- Closes the filler of a drone's spray tank, and is opened with wet gloves many times a day.
- Datum: the filler ring's flat top, z = 0, upward positive.
- Ring: outside thread 135 × 6 mm, trapezoidal, root 130.6 mm, starting 2.3 mm below the top and about 10 mm long.
- Gasket: sponge ring, 134.5 outside, 120 inside, 3 mm thick, to be squeezed to 2 mm. It must stay in this part when the tank is open.
- Vent: a bought two-way rubber valve with a 4 mm stem, for a 2.8 mm panel. Its 17 mm umbrella lies inside and covers the air holes.
- Torque by hand: 2 to 4 N m.
- Inside pressure up to 20 mbar. Farm chemicals and sun.
- A thousand a year are needed.

HDPE stands the chemicals. The cap is injection moulded with a plain skirt, because a thread inside would need an unscrewing core. Thread, bore and sealing land are then cut on the lathe.

The outside is 140 mm across and 25 mm high. The skirt's thread has a 131.4 mm crest, over the ring's 130.6 mm root. Above it the bore opens to 135.8 mm, so the 134.5 mm gasket snaps in behind the thread and stays there. A raised land presses the gasket to 2 mm. The cap comes free within 2.4 turns.

For wet gloves, four fins stand 7 mm above the top near the rim. Two opposite fins are 116 mm apart between centres, so 4 N m needs only 4 / 0.116 = 34 N on each.

The top is 2.8 mm thick to suit the valve. Its stem hole sits in the middle, with four 2 mm air holes on an 11 mm circle, under the umbrella.

The model, in build123d:

```python
"""Tank cap. z = 0 is the skirt's lower rim; the filler ring's flat top, the brief's datum, lies at z = 20."""

import math
from build123d import *

UP = (Align.CENTER, Align.CENTER, Align.MIN)
THREAD_FLANK = 15
CAP_MINOR = 131.4
CAP_PITCH = 6
CAP_ROOTS, CAP_FLAT, CAP_START, CAP_TAKE_UP = (130.6, 135.6), 2.6, 16.5, 0.12
CAP_D, CAP_HEIGHT, CAP_TOP, CAP_Z = 140, 25, 2.8, 14
CAP_BORE, CAP_THREAD_Z = 135.8, (5.5, 16)
CAP_FINS, CAP_FIN = 4, (23, 4.4, 7, 6)  # length, thickness, height, radius of the ends
CAP_SEAT = (119, 22)  # a raised land, which squeezes the gasket to 2: inner diameter, level
VENT_HOLE, VENT_PCD, VENT_D = 4, 11, 2


def lean(degrees):
    return math.tan(math.radians(degrees))


def oblong(length, width, radius, key=None, side=1):
    """A rounded oblong; a key is the radius of its corner toward +x on that side."""
    with BuildSketch() as outline:
        Rectangle(length, width)
        if key:
            fillet(outline.vertices().sort_by(lambda v: v.X + side * v.Y)[-1], key)
        fillet(outline.vertices().group_by(lambda v: round(abs(v.X) + abs(v.Y), 3))[-1], radius)
    return outline.sketch


def grown(size, by):
    return size[0] + 2 * by, size[1] + 2 * by, *(radius + by for radius in size[2:])


def pad(size, z, height, draft, side=1):
    """A rounded oblong standing on z that widens upward."""
    with BuildPart() as block:
        for level, grow in ((z, 0), (z + height, height * lean(draft))):
            with BuildSketch(Plane.XY.offset(level)):
                add(oblong(*grown(size, grow), side=side))
        loft()
    return block.part


def turned(profile, axis=Axis.Z):
    """A solid of revolution from (radius, place along the axis) corners."""
    with BuildPart() as blank:
        with BuildSketch(Plane.XZ):
            Polygon(*(profile if axis == Axis.Z else [(s, r) for r, s in profile]), align=None)
        revolve(axis=axis)
    return blank.part


def thread_groove(crest, root, pitch, flat, start, turns):
    """Turns of a right-hand trapezoidal groove about z; its middle passes +x at the level start."""
    mouth = crest / 2 + math.copysign(0.3, crest - root)
    half = flat / 2 + abs(mouth - root / 2) * lean(THREAD_FLANK)
    with BuildPart() as turn:
        with BuildLine():
            Helix(pitch, pitch, root / 2)
        with BuildSketch(Plane.XZ):
            Polygon((root / 2, -flat / 2), (mouth, -half), (mouth, half), (root / 2, flat / 2), align=None)
        sweep(is_frenet=True)
    return [Pos(0, 0, start + k * pitch) * turn.part for k in range(turns)]


SKIRT_START = CAP_START - CAP_PITCH / 2 + CAP_TAKE_UP - CAP_Z
moulded = False

(z0, z1), roof = CAP_THREAD_Z, CAP_HEIGHT - CAP_TOP
length, thick, high, ends = CAP_FIN
lead, seat, level = (CAP_BORE - CAP_MINOR) / 2, CAP_SEAT[0], CAP_SEAT[1] - 0.2 * moulded
inside = [(CAP_MINOR / 2 - 0.2, z0), (CAP_MINOR / 2 - 0.5, level)] if moulded else [(CAP_MINOR / 2, z0 + lead), (CAP_MINOR / 2, z1 - lead), (CAP_BORE / 2, z1), (CAP_BORE / 2, level)]
with BuildPart() as cap:
    Cone(CAP_D / 2 + 0.2, CAP_D / 2 - 0.1, CAP_HEIGHT, align=UP)
    fillet(cap.edges().sort_by(Axis.Z)[-1], 2.5)
    with BuildPart(mode=Mode.PRIVATE) as fins:
        with BuildSketch(Plane.XZ) as crest:
            out = CAP_D / 2 - 0.5
            Polygon((out - length - 2, roof), (out, roof), (out - 0.5, CAP_HEIGHT + high), (out - length + 1, CAP_HEIGHT + high), align=None)
            fillet(crest.vertices().group_by(Axis.Y)[-1], ends)
        revolve(axis=Axis.Z)
        with BuildPart(mode=Mode.INTERSECT), PolarLocations(CAP_D / 2, CAP_FINS):
            add(pad((3 * length, thick, 1), roof, CAP_TOP + high + 1, -2))
    add(fins.part)
    add(turned([(0, 0), (CAP_BORE / 2 + 0.15, 0), (CAP_BORE / 2, z0), *inside, (seat / 2, level), (seat / 2, roof), (0, roof)]), mode=Mode.SUBTRACT)
    for turn in () if moulded else thread_groove(CAP_MINOR, CAP_ROOTS[1], CAP_PITCH, CAP_FLAT, SKIRT_START, 3):
        add(turn, mode=Mode.SUBTRACT)
    with Locations((0, 0, roof)):
        Cylinder(VENT_HOLE / 2, CAP_TOP, align=UP, mode=Mode.SUBTRACT)
        with PolarLocations(VENT_PCD / 2, 4):
            Cylinder(VENT_D / 2, CAP_TOP, align=UP, mode=Mode.SUBTRACT)

result = cap.part
```
